- Protects the outer end of a quadcopter arm in crashes, and is one of the four feet it stands on.
- Datum: motor axis, at the arm's underside. The arm is 5 mm thick, and 12.5 mm wide where it leaves toward (-1, -1).
- Its end has corners at (-3.9, -12.7), (12.7, -12.7), (12.7, 6.4), (6.8, 10.8), (6, 20.8), (-11.6, 10) and (-13, -4.2), with radii of 3, 12.7, 11, 3, 0.9, 23 and 3 mm in that order.
- Four M3 x 10 motor screws come from below on a 16 mm circle, at 0, 90, 180 and 270°. Their tips must stop 8 mm above the datum, under the winding.
- Metal sleeves, 4.5 mm outside and 2 mm long, carry the screws' force.
- A shaft screw on the axis must stay reachable from below.
- The craft's lowest screw heads are 5.65 mm below the datum.
- Standing load 1.9 N, plus hard landings, -10 to 40 °C.
- 40,000 a year.

The guard must take knocks and spring back, also at -10 °C, so it is moulded in TPU. It is a cup that follows the arm's end, with a 1.5 mm floor and walls of about 1.6 mm up to the arm's top face. It is cut off on the inner side, where the arm leaves. The outside has 2° of draft and the inside 1°, so it can be parted at the rim.

A round skid reaches 6 mm below the arm, which keeps the lowest screw heads 0.35 mm off flat ground. A tapered hole through it, 5 mm at the foot, lets a key reach the shaft screw.

Soft plastic would creep under the screws, so the 4.2 mm holes grip the 4.5 mm sleeves. Small pads thicken the floor to 2 mm there, the sleeves' length. With 2 mm of sleeve and 5 mm of arm, a 10 mm screw ends 8 mm above the datum, as asked.

The model, in FreeCAD:

```python
"""Arm guard A."""

import math
import FreeCAD as App
import Part
from FreeCAD import Vector

ARM_W = 12.5
ARM_T = 5
SKID_H = 4.5
GUARD_FLOOR = 1.5
GUARD_WALL = 1.7
SOFT_PLAY = 0.1
DRAFT = 1
LIMITER_D, MOTOR_LIMITER_H, SOFT_PRESS = 4.5, 2, 0.3  # metal sleeves carry the screws' force through the TPU
ARM_Z = SKID_H + GUARD_FLOOR
MOTOR_PCD = 16  # standard 22xx motor foot


def rounded(corners):
    """A wire from corners (x, y) or (x, y, radius)."""
    points, edges, ends = [Vector(c[0], c[1], 0) for c in corners], [], []
    for k, (corner, p) in enumerate(zip(corners, points)):
        a, b = (points[k - 1] - p).normalize(), (points[(k + 1) % len(points)] - p).normalize()
        half, r = a.getAngle(b) / 2, corner[2] if len(corner) > 2 else 0
        if r and half < math.radians(89.9):
            ends.append((p + a * (r / math.tan(half)), p + (a + b).normalize() * (r / math.sin(half) - r), p + b * (r / math.tan(half))))
        else:
            ends.append((p,))
    for k, here in enumerate(ends):
        if len(here) == 3:
            edges.append(Part.Arc(*here).toShape())
        if (ends[(k + 1) % len(ends)][0] - here[-1]).Length > 1e-6:
            edges.append(Part.LineSegment(here[-1], ends[(k + 1) % len(ends)][0]).toShape())
    return Part.Wire(edges)


SHANK = ARM_W / math.sqrt(2)
PAD_R = 12.7
MOTOR_PAD = [(SHANK - PAD_R, -PAD_R, 3), (PAD_R, -PAD_R, PAD_R), (PAD_R, 6.4, 11), (6.8, 10.8, 3), (6, 20.8, 0.9), (-11.6, 10, 23), (-13, SHANK - 13, 3)]
MOTOR_SCREWS = [(MOTOR_PCD / 2 * x, MOTOR_PCD / 2 * y) for x, y in ((1, 0), (0, 1), (-1, 0), (0, -1))]


def grown(corners, by):
    """The corners of an anticlockwise outline, moved outward."""
    points, moved = [Vector(c[0], c[1], 0) for c in corners], []
    for k, (corner, p) in enumerate(zip(corners, points)):
        a, b = (p - points[k - 1]).normalize(), (points[(k + 1) % len(points)] - p).normalize()
        q = p + Vector(a.y + b.y, -a.x - b.x, 0) * (by / (1 + a.dot(b)))
        moved.append((q.x, q.y, corner[2] + math.copysign(1, a.cross(b).z) * by if len(corner) > 2 else 0))
    return moved


def drafted(corners, z, height, draft=DRAFT, by=0):
    """Two sections for a loft: the outline at z, and the narrower one that the draft leaves above or below it."""
    narrower = by - abs(height) * math.tan(math.radians(draft))
    return [rounded(grown(corners, by)).translated(Vector(0, 0, z)), rounded(grown(corners, narrower)).translated(Vector(0, 0, z + height))]


GUARD_PLAN = [*MOTOR_PAD, (-25, SHANK - 25), (SHANK - 25, -25)]


def guard_skin():
    """The guard before it is hollowed, about the motor's axis; z = 0 is the arm's underside."""
    body = Part.makeLoft(drafted(GUARD_PLAN, ARM_T, -ARM_T - GUARD_FLOOR, 2 * DRAFT, GUARD_WALL + SOFT_PLAY), True, True)
    keep = Part.makeBox(100, 100, 100, Vector(-50, -50, 0))
    keep.Placement = App.Placement(Vector(-8.1, -8.1, 0), App.Rotation(Vector(0, 0, 1), Vector(1, 1, 0.08)))
    body = body.common(keep)
    skid = Part.makeCone(4.2, 4.9, SKID_H, Vector(0, 0, -ARM_Z))
    # pads that keep the screws' tips off the winding
    pads = [Part.makeCone(2.9, 3, MOTOR_LIMITER_H - GUARD_FLOOR, Vector(x, y, -MOTOR_LIMITER_H)) for x, y in MOTOR_SCREWS]
    return body.multiFuse([skid, *pads]).removeSplitter()


skin = guard_skin()
guard = skin.cut(Part.makeLoft(drafted(GUARD_PLAN, ARM_T, -ARM_T, by=SOFT_PLAY + 0.05), True, True))
for x, y in MOTOR_SCREWS:
    guard = guard.cut(Part.makeCylinder((LIMITER_D - SOFT_PRESS) / 2, ARM_Z + ARM_T, Vector(x, y, -ARM_Z)))
guard = guard.cut(Part.makeCone(2.5, 2.8, ARM_Z, Vector(0, 0, -ARM_Z)))  # reaches the shaft screw

result = guard.removeSplitter()
Part.show(result)
```
